- Needed: 4,000 a year, to close a spare cable port on a motor's housing. It comes off only for assembly and repair.
- Datum: the housing's flat top and the port's centre.
- The port is 17 mm across. Round it are four M2.5 threads, 6.5 mm deep, on a 28 mm circle at 45°.
- Screws: 8 mm long, with pan heads 5 mm across and 2.1 mm high, which should not stand above the part.
- Seal: O-ring 19 x 1.5, pressed on the flat top.
- A connector's foot stands beside it, its edge 15.1 mm from the port's centre.
- Dust and splashes, IP64; no load but the seal's.

I want every hole and the seal groove to come out of the mould finished, so this is a zinc die casting.

It is 25.8 mm square, which takes in the four screws and leaves over 2 mm to the connector's foot, and 5 mm high. Open scoops in the corners bring the metal under the screw heads down to 2.4 mm. The heads then end at 4.5 mm, below the top, and 5.6 mm of thread goes into the housing.

The groove underneath is 1.15 mm deep, so it squeezes the 1.5 mm cord by 23%. It lies between the port and the screws, which therefore need no seals. A 15.6 mm pocket, 2.8 mm deep, hollows out the middle and leaves a 2.2 mm roof. The sides have 2° of draft and the pocket 6°.

CAD program (FreeCAD, mm):

```python
"""Blanking plate."""

import math
import FreeCAD as App
import Part
from FreeCAD import Vector

CAST_DRAFT = 3
GLAND_DEPTH = 1.15
CLEAR = {2.5: 2.9, 3: 3.4, 4: 4.5, 5: 5.5}
FOOT_W = 25.8
FOOT_CORNER_R = 2.8
FOOT_T = 2.4
FOOT_CIRCLE_D = 28
FOOT_SCREW_PITCH = FOOT_CIRCLE_D * math.cos(math.radians(45))
SCOOP_R = 3
PORT_GLAND_BORE, PORT_GLAND_D = 18.4, 22.8
PLATE_H = 5
PLATE_BEVEL, PLATE_DRAFT = 1.4, 2
PLATE_POCKET_D, PLATE_POCKET_DEPTH, PLATE_POCKET_R = 15.6, 2.8, 1


def half_section(points):
    """The face that a turned shape is revolved from, through points (diameter, z)."""
    corners = [Vector(d / 2, 0, z) for d, z in points]
    return Part.Face(Part.makePolygon(corners + corners[:1]))


def rounded_square(width, radius, z):
    """The outline of a square with round corners, centred on the Z axis."""
    c = width / 2 - radius
    centres = [Vector(c, c, z), Vector(-c, c, z), Vector(-c, -c, z), Vector(c, -c, z)]
    arcs = [Part.makeCircle(radius, centre, Vector(0, 0, 1), 90 * i, 90 * (i + 1)) for i, centre in enumerate(centres)]
    edges = []
    for i, arc in enumerate(arcs):
        following = arcs[(i + 1) % 4]
        edges.append(arc)
        edges.append(Part.makeLine(arc.valueAt(arc.LastParameter), following.valueAt(following.FirstParameter)))
    return Part.Wire(edges)


def drafted_block(width, radius, height, taper):
    """A rounded square block that narrows upwards by the angle taper."""
    inset = height * math.tan(math.radians(taper))
    return Part.makeLoft([rounded_square(width, radius, 0), rounded_square(width - 2 * inset, radius - inset, height)], True, True)


def corner_scoops():
    """The four open corner pockets that the heads of the port screws lie in."""
    pitch = FOOT_SCREW_PITCH - 2 * SCOOP_R + FOOT_W / 2
    scoop = drafted_block(FOOT_W / 2, SCOOP_R, PLATE_H - FOOT_T, -2 * PLATE_DRAFT)
    return [scoop.translated(Vector(x * pitch / 2, y * pitch / 2, FOOT_T)) for x in (-1, 1) for y in (-1, 1)]


def port_ring_groove():
    draft = 0.2
    return half_section([(PORT_GLAND_BORE - draft, 0), (PORT_GLAND_BORE, GLAND_DEPTH), (PORT_GLAND_D, GLAND_DEPTH), (PORT_GLAND_D + draft, 0)])


plate = drafted_block(FOOT_W, FOOT_CORNER_R, PLATE_H, PLATE_DRAFT)
plate = plate.makeChamfer(PLATE_BEVEL, [e for e in plate.Edges if e.CenterOfMass.z > PLATE_H - 0.01])
for scoop in corner_scoops():
    plate = plate.cut(scoop)
plate = plate.cut(port_ring_groove().revolve(Vector(0, 0, 0), Vector(0, 0, 1), 360))

pocket_top_r = PLATE_POCKET_D / 2 - PLATE_POCKET_DEPTH * math.tan(math.radians(2 * CAST_DRAFT))
pocket = Part.makeCone(PLATE_POCKET_D / 2, pocket_top_r, PLATE_POCKET_DEPTH)
pocket = pocket.makeFillet(PLATE_POCKET_R, [e for e in pocket.Edges if e.CenterOfMass.z > PLATE_POCKET_DEPTH - 0.01])
plate = plate.cut(pocket)

for x in (-1, 1):
    for y in (-1, 1):
        position = Vector(x * FOOT_SCREW_PITCH / 2, y * FOOT_SCREW_PITCH / 2, -1)
        plate = plate.cut(Part.makeCylinder(CLEAR[2.5] / 2, PLATE_H + 2, position))

result = plate
Part.show(result)
```
